A tractor's brake rod pulls two plates round through a pair of these links. Each joins a stud on one plate to the yoke pin that both links share.

- Stud: 13.8 mm shoulder, 10.5 mm long between the plate's ear and an 18 mm head, with a 0.25 mm radius under the head.
- Yoke pin: 12 mm, parallel to the stud and 74 mm from it.
- Both links lie face to face in the yoke's 13 mm slot.
- The link turns on the stud and must slide along it to 3.9 mm off the ear, as the plates part.
- Tension: 5,300 N at worst, reversing never.
- Dry, dusty, up to 200 °C, no grease.
- 40,000 a year.

The slot and the slide both limit thickness. At 6.35 mm, two links fill 12.7 mm of the 13 mm slot, and each floats 10.5 − 6.35 = 4.15 mm on its stud.

A flat bar of one thickness can be pierced and blanked in a progressive die, which 40,000 a year pays for. Both holes are wider than the strip is thick, which spares the punches. They are then sized to 14 mm and 12.2 mm, for 0.2 mm of play on stud and pin. A small countersink on the stud hole clears the radius under the head.

The eyes are 25 mm across. The weakest section is beside the stud hole: (25 − 14) × 6.35 = 70 mm², so 5,300 N gives 76 MPa. The 14 mm waist carries 60 MPa and runs into the eyes with 40 mm radii.

C45 steel, hardened and tempered, resists wear in the ungreased holes. Phosphate protects it.

The part in OpenSCAD (millimetres):

```openscad
// Link.

$fn = 96;

LINK_L = 74;
LINK_W = 14;
LINK_T = 6.35;
EYE_D = 25;
NECK_R = 40;
STUD_HOLE_D = 14;
YOKE_HOLE_D = 12.2; // clears a 12 mm pin (ISO 2341); the two eyes lie face to face in the 13 mm slot of the tractor's yoke
ROOT_R = 0.25;

ARC_STEP = 2; // largest angle of a facet of the outline
eps = 0.01;

// Points of an arc from angle a0 up to, but without, angle a1; the even count puts a point at mid-arc
function arc(centre, r, a0, a1) =
    let (n = 2 * ceil(abs(a1 - a0) / ARC_STEP / 2))
    [for (i = [0 : n - 1])
        let (a = a0 + (a1 - a0) * i / n)
        centre + r * [cos(a), sin(a)]];

module link_outline() {
    // The neck arcs touch the straight sides at neck_x and the eyes at neck_angle from the link's axis
    side_y = LINK_W / 2;
    neck_y = side_y + NECK_R;
    centre_distance = EYE_D / 2 + NECK_R;
    neck_x = sqrt(pow(centre_distance, 2) - pow(neck_y, 2));
    neck_angle = atan2(neck_y, neck_x);

    polygon(concat(
        [[neck_x, side_y]],
        arc([LINK_L - neck_x, neck_y], NECK_R, -90, -neck_angle),
        arc([LINK_L, 0], EYE_D / 2, 180 - neck_angle, neck_angle - 180),
        arc([LINK_L - neck_x, -neck_y], NECK_R, neck_angle, 90),
        [[LINK_L - neck_x, -side_y]],
        arc([neck_x, -neck_y], NECK_R, 90, 180 - neck_angle),
        arc([0, 0], EYE_D / 2, 360 - neck_angle, neck_angle),
        arc([neck_x, neck_y], NECK_R, neck_angle - 180, -90)
    ));
}

module stud_hole() {
    translate([0, 0, -eps])
        cylinder(d = STUD_HOLE_D, h = LINK_T + 2 * eps);
    translate([0, 0, LINK_T - ROOT_R])
        cylinder(
            r1 = STUD_HOLE_D / 2,
            r2 = STUD_HOLE_D / 2 + ROOT_R + eps,
            h = ROOT_R + eps
        );
}

module link() {
    difference() {
        linear_extrude(LINK_T)
            link_outline();
        stud_hole();
        translate([LINK_L, 0, -eps])
            cylinder(d = YOKE_HOLE_D, h = LINK_T + 2 * eps);
    }
}

link();
```
